This is a blue decorative plate for the right forearm of a white toy robot; colour must be in the material, as paint chips.

It lies on a sloping flat. Measure u along the arm from the elbow's axis and v up the slope from where the flat's plane is 8.5 mm out from the forearm's seam, about 1 mm below the flat's rounded lower edge. The flat spans u = 13 to 37 mm at v = 1.5, 4.5 to 40 at v = 9, and 1 to 41 from v = 16 to 24.

One notch in the flat is there to locate the plate. It is 3.1 mm long, centred on u = 18, and wedge-shaped in section: from v = 4.9 it drops steeply to 1.3 mm deep at v = 5.5, then rises gently to the surface at v = 8.7.

There is no load but handling, though it mustn't lift at the edges or go on the wrong way round. Fixings stay hidden. We need 50,000 a year.

Only looks and a sure position matter here, so a thin blue ABS moulding, cemented on, is enough.

The plate is 1.6 mm thick, with a stepped outline 38 mm long and 22 mm up the slope that stays inside the flat. Its edges lean in by 0.5 mm over the thickness, which reads as a bevel, gives fingers less to catch and frees the plate from the mould. Two raised panels, 0.8 mm high, break up the face.

On the back stands one wedge, 3 mm long and 1.2 mm deep, that fills the notch with 0.05 mm of play. Its steep and gentle sides match the notch, so the plate seats only one way round. The rest of the back is flat: it is the mould's parting face and the surface for cement.

The model, in FreeCAD:

```python
"""Right forearm trim."""

import FreeCAD as App
import Part
from FreeCAD import Vector

THIN = 1.6  # wall of inner mouldings, trims and small shells
FOREARM_TRIM = [(15, 1.5), (25, 1.5), (30, 7.5), (35, 9.5), (40, 18), (39, 23.5), (3, 23.5), (8.5, 20.5), (3, 19), (2, 15.5), (5, 9.5), (12.5, 5)]
TRIM_KEY = (18, 5)
Z = Vector(0, 0, 1)


def rect(u0, u1, v0, v1):
    return [(u0, v0), (u1, v0), (u1, v1), (u0, v1)]


def inset(points, by):
    """An outline with each side moved inward."""
    ring = [Vector(u, v, 0) for u, v in points]
    normals = [Z.cross(b - a).normalize() for a, b in zip(ring, ring[1:] + ring[:1])]
    moved = [p + (m + n) * (by / (1 + m.dot(n))) for p, m, n in zip(ring, normals[-1:] + normals, normals)]
    return [(p.x, p.y) for p in moved]


def polyhedron(facets):
    faces = [Part.Face(Part.makePolygon(corners + corners[:1])) for corners in facets]
    return Part.Solid(Part.Shell(faces))


def pad(outline, h0, h1, slope):
    """The outline at h0, narrowing toward h1."""
    low = [Vector(u, v, h0) for u, v in outline]
    high = [Vector(u, v, h1) for u, v in inset(outline, slope * (h1 - h0))]
    sides = [[low[k - 1], low[k], high[k], high[k - 1]] for k in range(len(low))]
    return polyhedron([low[::-1], high, *sides])


def relief(outline, face, height):
    """A low bevelled panel on a flat face."""
    return pad(inset(outline, -0.3), face - 0.5, face + height, 0.6)


def trim_key():
    """The wedge on a forearm trim's back."""
    u, v = TRIM_KEY
    section = [(v - 0.1, 0.2), (v + 0.55, -1.2), (v + 4.1, 0.2)]
    corners = [Vector(u - 1.5, y, z) for y, z in section]
    return Part.Face(Part.makePolygon(corners + corners[:1])).extrude(Vector(3, 0, 0))


part = pad(FOREARM_TRIM, 0, THIN, 0.3)
part = part.fuse([relief(rect(13, 34, 18.5, 22), THIN, 0.8), relief(rect(26, 32, 10.5, 16.5), THIN, 0.8), trim_key()])

result = part.removeSplitter()
Part.show(result)
```
